- Body of a classroom robot car; it carries every other part. 20,000 a year.
- Datum: middle of the wheel axis. Sizes in mm.
- Two gearmotors, 22.5 high, outer faces at x = ±43.5. Each has an 8.5 ring on the axis, a 4 pin 11 ahead, and M3 through-screws 20.5 ahead, 8.75 above and below.
- Wheel hubs end at x = ±45.9, tyres at ±48.5. Screw heads, 2.4 high, sit behind the wheels.
- Caster: flat top 13 below the axis, centre 79.5 ahead, M3 screws at x = ±20, driven from below with nothing held above.
- Micro servo cases, 23 x 12: one on top; later one through each side, 69 ahead at axis height, screws 28.5 apart.
- 200 g of boards on top, on M3 screws.
- 10 N sideways on any end: no lasting bend.
- At most 120 g and 190 long. Handled by children.

One folded sheet gives a deck for the boards, two walls for the gearmotors and a front flange for the caster, with no brackets. In 1.5 mm 5052-H32 it weighs about 88 g; 1 mm steel would weigh 173 g.

The weakest place is the servo window in each side, which leaves 15.6 mm of wall. With 10 N at the cheek tip, 52 mm away, the stress is 6 x 520 / (15.6 x 1.5²) = 89 MPa, about half of yield. 1 mm sheet would reach yield.

The walls' outer faces are at ±45 mm, so the hubs clear them by 0.9 mm. Two collars, drawn up from the flange and tapped, give the caster screws 2.8 mm of thread without nuts.

A progressive die pierces and blanks the sheet before folding. Slots 1.5 mm wide relieve the bend ends. Two holes beside a bend are drilled afterwards. Tumbling takes off the sharp edges, and anodising colours the sheet.

The model, in CadQuery:

```python
"""Frame.

Origin: top of the deck, in the plane of the face, on the centre line; y runs backward, z up.
The brief's datum, the middle of the wheel axis, is at (0, AXLE_Y, AXLE_Z).
"""

from math import acos, asin, atan2, cos, hypot, pi, radians, sin
import cadquery as cq

SHEET = 1.5
BEND_R = 1.5  # the least that 5052 takes
BEND_OUT = BEND_R + SHEET
BODY_W = 90
BOX_L = 117
FACE_H = 30.5
WALL_H = 31  # side and rear walls
FACE_W = 85
REAR_W = 50
LIP = 15  # return flanges under both end walls
LIP_CORNER = 3
RELIEF = 1.5
DECK_HALF = BODY_W / 2 - BEND_OUT
DECK_END = BOX_L - BEND_OUT
SIDE_START = BEND_OUT + RELIEF
M3_CLEAR = 3.4
CHEEK_R = 12
CHEEK = (-10, CHEEK_R - WALL_H)
EAR = (124, -1, 7)  # y, z, radius
TAIL = (138, -18, 10)
EAR_ROOT_R = 5
AXLE_Y = 87.5
AXLE_Z = -17.5
SIDE_HOLE = 3
CHEEK_RING = (7.5, 8)  # radius and number of the holes in each cheek
CHEEK_HOLE = 4
TAIL_SLOT = (133, -18, 18, 3)  # y, z, length, width
TAIL_GRID = (132, 8, 11)  # y, pitch, spacing of the two rows of three holes beside that slot
EAR_HOLE = (124, -2)
SERVO_WINDOW = (23.4, 12.4)  # takes a 9 g micro servo
SERVO_SCREWS = (28.5, 2.2)  # their spacing and hole
FRONT_DRIVE_Y = 18.5  # servo-case motors for four-wheel drive go here, ahead of the rear motors
NOTCH = (45, 68)  # along one side bend
NOTCH_ANGLE = 30  # where in the bend it starts
NOTCH_Z = -5.5
FACE_GRID = (48, 16)
FACE_GRID_Z = -15.8
FACE_HOLE = 4.3
NOSE_HOLES = (16, -7, 3.5)  # spacing, z, diameter
SMILE = (15.7, 12.6, -16, 0.9, 2.3)  # middle, chord, z of the ends, sag, width
BEND_SLOTS = [(-23.5, 17), (0, 14), (23.5, 17)]  # middle, length
BEND_SLOT_REACH = 3.5  # into the deck and down the face
SLOT_CORNER = 0.8
LIP_HOLE_Y = 8  # clear of the brake's die
CASTER_SCREWS = 40
LIP_THREAD = (3, 1.3)  # M3, and the height of its collar: drawn up and tapped in the flat, so the caster needs no nuts
FRONT_LIP_HOLES = [(64, M3_CLEAR)]  # spacing, diameter
REAR_LIP_HOLES = [(16, M3_CLEAR)]
WINDOW_Y = 30.7
WINDOW_NOTCH = (31, 3)
DECK_SLOT = 3.2
DECK_HOLES = {  # diameter: centres
    12: [(0, 57.5)],
    10: [(-35.3, 16), (35.3, 16)],
    6: [(-18, 25.5), (5.5, 25.5), (-18, 99.5), (5.5, 99.5)],
    5.5: [(13, 109)],
    3: [(-18.7, 19.5), (18.7, 19.5), (-32.5, 81.5), (-25, 58), (20, 64.5), (26.5, 46), (-33.5, 109.5)],
    2.7: [(-18, 33.5), (-18, 91.5), (5.5, 91.5), (-12.3, 16), (12.3, 16), (-5, 7.7), (0, 7.7), (5, 7.7)],
}
EDGE_HOLES = (3, [(-40, 66), (-39, 36.5)])  # so near a bend that they are drilled after folding
DECK_SLOTS = [  # x, y of the middle, length, width, angle
    (-30.5, 32, 14, DECK_SLOT, 90), (30.5, 32, 14, DECK_SLOT, 90),
    (-34.5, 97, 13, DECK_SLOT, 90), (34.5, 97, 13, DECK_SLOT, 90),
    (0, 91, 24.5, DECK_SLOT, 90), (18, 91, 24.5, DECK_SLOT, 90),
    (-17.5, 83, 9, DECK_SLOT, 90), (-18.8, 58, 11.5, DECK_SLOT, 90),
    (25, 57, 23.5, 3, 0), (-23.5, 7.5, 18, 2.5, 0), (23.5, 7.5, 18, 2.5, 0),
]
MOUNT_X = -20.5
MOUNT_PITCH = 17.5
BUMP = (4, 1.8)  # diameter, height: locates the gearbox in the frame
RING = (8.5, 0.8)  # round the output shaft
PIN_X = -11


def polar(radius, angle, about=(0, 0)):
    return about[0] + radius * cos(angle), about[1] + radius * sin(angle)


def wrap(outline, circles, start, end):
    """The outline drawn on, taut round circles (x, y, radius) that are listed anticlockwise."""
    ways = [atan2(b[1] - a[1], b[0] - a[0]) - acos((a[2] - b[2]) / hypot(b[0] - a[0], b[1] - a[1])) for a, b in zip(circles, circles[1:])]
    for (x, y, r), way in zip(circles, ways + [end]):
        turn = (way - start) % (2 * pi)
        outline = (
            outline.lineTo(*polar(r, start, (x, y)))
            .threePointArc(polar(r, start + turn / 2, (x, y)), polar(r, start + turn, (x, y)))
        )
        start = way
    return outline


def deck_openings():
    openings = (
        cq.Workplane("XY", origin=(0, WINDOW_Y, 0))
        .rect(SERVO_WINDOW[1], SERVO_WINDOW[0])
        .extrude(-SHEET)
        .edges("|Z")
        .fillet(0.5)
    )
    openings = openings.union(cq.Workplane("XY", origin=(0, WINDOW_Y, 0)).slot2D(*WINDOW_NOTCH, 90).extrude(-SHEET))
    for d, centres in DECK_HOLES.items():
        openings = openings.union(cq.Workplane("XY").pushPoints(centres).circle(d / 2).extrude(-SHEET))
    for x, y, length, width, angle in DECK_SLOTS:
        openings = openings.union(cq.Workplane("XY", origin=(x, y, 0)).slot2D(length, width, angle).extrude(-SHEET))
    return openings


def deck_plate():
    """The flat of the deck, with the reliefs at its four corners."""
    relief_x = DECK_HALF - RELIEF / 2
    relief_y = DECK_END - RELIEF / 2
    return (
        cq.Workplane("XY")
        .moveTo(0, BEND_OUT)
        .lineTo(relief_x, BEND_OUT)
        .threePointArc((relief_x - RELIEF / 2, BEND_OUT + RELIEF / 2), (relief_x, SIDE_START))
        .lineTo(DECK_HALF, SIDE_START)
        .lineTo(DECK_HALF, DECK_END)
        .lineTo(REAR_W / 2 + RELIEF, DECK_END)
        .lineTo(REAR_W / 2 + RELIEF, relief_y)
        .threePointArc((REAR_W / 2 + RELIEF / 2, relief_y - RELIEF / 2), (REAR_W / 2, relief_y))
        .lineTo(REAR_W / 2, DECK_END)
        .lineTo(0, DECK_END)
        .mirrorY()
        .extrude(-SHEET)
    )


def face_openings():
    middle, chord, z, sag, width = SMILE
    openings = (
        cq.Workplane("XZ", origin=(0, 0, FACE_GRID_Z))
        .rarray(*FACE_GRID, 2, 2)
        .circle(FACE_HOLE / 2)
        .extrude(-SHEET)
    )
    openings = openings.union(
        cq.Workplane("XZ", origin=(0, 0, NOSE_HOLES[1]))
        .rarray(NOSE_HOLES[0], 1, 2, 1)
        .circle(NOSE_HOLES[2] / 2)
        .extrude(-SHEET)
    )
    radius = (chord**2 / 4 + sag**2) / (2 * sag)
    inner, outer = radius - width / 2, radius + width / 2
    half = asin(chord / 2 / radius)
    left, bottom, right = -pi / 2 - half, -pi / 2, -pi / 2 + half
    for x in (-middle, middle):
        centre = (x, z - sag + radius)
        openings = openings.union(
            cq.Workplane("XZ")
            .moveTo(*polar(outer, left, centre))
            .threePointArc(polar(outer, bottom, centre), polar(outer, right, centre))
            .tangentArcPoint(polar(inner, right, centre), relative=False)
            .threePointArc(polar(inner, bottom, centre), polar(inner, left, centre))
            .tangentArcPoint(polar(outer, left, centre), relative=False)
            .close()
            .extrude(-SHEET)
        )
    return openings


def side_plate():
    """The flat of a side wall with its cheek, ear and tail."""
    root = DECK_END + RELIEF + EAR_ROOT_R
    cheek_top = CHEEK[1] + CHEEK_R
    outline = wrap(
        cq.Workplane("YZ").moveTo(CHEEK[0], -WALL_H),
        [(root, EAR_ROOT_R - WALL_H, EAR_ROOT_R), TAIL, EAR, (root, -BEND_OUT, EAR_ROOT_R)],
        -pi / 2,
        pi,
    )
    return (
        outline.lineTo(DECK_END + RELIEF, -BEND_OUT - RELIEF / 2)
        .threePointArc((DECK_END + RELIEF / 2, -BEND_OUT - RELIEF), (DECK_END, -BEND_OUT - RELIEF / 2))
        .lineTo(DECK_END, -BEND_OUT)
        .lineTo(SIDE_START, -BEND_OUT)
        .lineTo(SIDE_START, cheek_top + SLOT_CORNER)
        .tangentArcPoint((SIDE_START - SLOT_CORNER, cheek_top), relative=False)
        .lineTo(CHEEK[0], cheek_top)
        .threePointArc((CHEEK[0] - CHEEK_R, CHEEK[1]), (CHEEK[0], -WALL_H))
        .close()
        .extrude(SHEET)
    )


def side_openings():
    ring_r, ring_n = CHEEK_RING
    tail_y, pitch, spacing = TAIL_GRID
    small_holes = [polar(ring_r, 2 * pi * k / ring_n, CHEEK) for k in range(ring_n)]
    small_holes += [(tail_y + i * pitch, TAIL_SLOT[1] + j * spacing / 2) for i in (-1, 0, 1) for j in (-1, 1)]
    small_holes += [EAR_HOLE]
    openings = (
        cq.Workplane("YZ")
        .pushPoints([(AXLE_Y, AXLE_Z)])
        .circle((RING[0] + 0.5) / 2)
        .pushPoints([(AXLE_Y + PIN_X, AXLE_Z)])
        .circle((BUMP[0] + 0.5) / 2)
        .pushPoints([(AXLE_Y + MOUNT_X, AXLE_Z + side * MOUNT_PITCH / 2) for side in (-1, 1)])
        .circle(M3_CLEAR / 2)
        .pushPoints([CHEEK])
        .circle(CHEEK_HOLE / 2)
        .pushPoints([(FRONT_DRIVE_Y + side * SERVO_SCREWS[0] / 2, AXLE_Z) for side in (-1, 1)])
        .circle(SERVO_SCREWS[1] / 2)
        .pushPoints([TAIL_SLOT[:2]])
        .slot2D(*TAIL_SLOT[2:])
        .pushPoints(small_holes)
        .circle(SIDE_HOLE / 2)
        .extrude(SHEET)
    )
    window = (
        cq.Workplane("YZ", origin=(0, FRONT_DRIVE_Y, AXLE_Z))
        .rect(*SERVO_WINDOW)
        .extrude(SHEET)
        .edges("|X")
        .fillet(0.5)
    )
    return openings.union(window)


def end_wall(width, height, holes):
    """An end wall at y = 0 with its two bends and its return flange, which has these pairs of holes."""
    wall = (
        cq.Workplane("YZ")
        .moveTo(LIP, -height)
        .lineTo(BEND_OUT, -height)
        .tangentArcPoint((0, BEND_OUT - height), relative=False)
        .lineTo(0, -BEND_OUT)
        .tangentArcPoint((BEND_OUT, 0), relative=False)
        .lineTo(BEND_OUT, -SHEET)
        .threePointArc(polar(BEND_R, radians(135), (BEND_OUT, -BEND_OUT)), (SHEET, -BEND_OUT))
        .lineTo(SHEET, BEND_OUT - height)
        .tangentArcPoint((BEND_OUT, SHEET - height), relative=False)
        .lineTo(LIP, SHEET - height)
        .close()
        .extrude(width / 2, both=True)
        .faces(">Y")
        .edges("|Z")
        .fillet(LIP_CORNER)
    )
    for spacing, d in holes:
        wall = wall.cut(
            cq.Workplane("XY", origin=(0, LIP_HOLE_Y, -height))
            .rarray(spacing, 1, 2, 1)
            .circle(d / 2)
            .extrude(SHEET)
        )
    return wall


def bend_slot(length):
    """A cable slot that runs through the top bend of the face."""
    block = cq.Workplane("XY").box(length, 2 * BEND_SLOT_REACH, 2 * BEND_SLOT_REACH)
    return block.edges("|Y").fillet(SLOT_CORNER).intersect(block.edges("|Z").fillet(SLOT_CORNER))


frame = deck_plate().union(end_wall(FACE_W, FACE_H, FRONT_LIP_HOLES))

# tapped collars
collars = cq.Workplane("XY", origin=(0, LIP_HOLE_Y, -FACE_H)).rarray(CASTER_SCREWS, 1, 2, 1)
frame = frame.union(collars.circle((LIP_THREAD[0] + SHEET) / 2).extrude(SHEET + LIP_THREAD[1]))
threads = cq.Workplane("XY", origin=(0, LIP_HOLE_Y, -FACE_H)).rarray(CASTER_SCREWS, 1, 2, 1)
frame = frame.cut(threads.circle(LIP_THREAD[0] / 2).extrude(SHEET + LIP_THREAD[1]))

frame = frame.union(
    end_wall(REAR_W, WALL_H, REAR_LIP_HOLES)
    .rotate((0, 0, 0), (0, 0, 1), 180)
    .translate((0, BOX_L, 0))
)

# side bends
centre = (DECK_HALF, -BEND_OUT)
side_bend = (
    cq.Workplane("XZ", origin=(0, SIDE_START, 0))
    .moveTo(DECK_HALF, 0)
    .threePointArc(polar(BEND_OUT, radians(45), centre), (BODY_W / 2, -BEND_OUT))
    .lineTo(BODY_W / 2 - SHEET, -BEND_OUT)
    .threePointArc(polar(BEND_R, radians(45), centre), (DECK_HALF, -SHEET))
    .close()
    .extrude(-(DECK_END - SIDE_START))
)
frame = frame.union(side_bend).union(side_bend.mirror("YZ"))

side_wall = side_plate().cut(side_openings())
for x in (-BODY_W / 2, BODY_W / 2 - SHEET):
    frame = frame.union(side_wall.translate((x, 0, 0)))

frame = frame.cut(deck_openings())
frame = frame.cut(cq.Workplane("XY").pushPoints(EDGE_HOLES[1]).circle(EDGE_HOLES[0] / 2).extrude(-SHEET))
frame = frame.cut(face_openings())
for x, length in BEND_SLOTS:
    frame = frame.cut(bend_slot(length).translate((x, 0, 0)))

# notch in the side bend
centre = (-DECK_HALF, -BEND_OUT)
frame = frame.cut(
    cq.Workplane("XZ", origin=(0, NOTCH[0], 0))
    .polyline([centre, polar(2 * BEND_OUT, radians(90 + NOTCH_ANGLE), centre), (-BODY_W / 2 - 1, NOTCH_Z), (-DECK_HALF, NOTCH_Z)])
    .close()
    .extrude(-(NOTCH[1] - NOTCH[0]))
)

result = frame
```
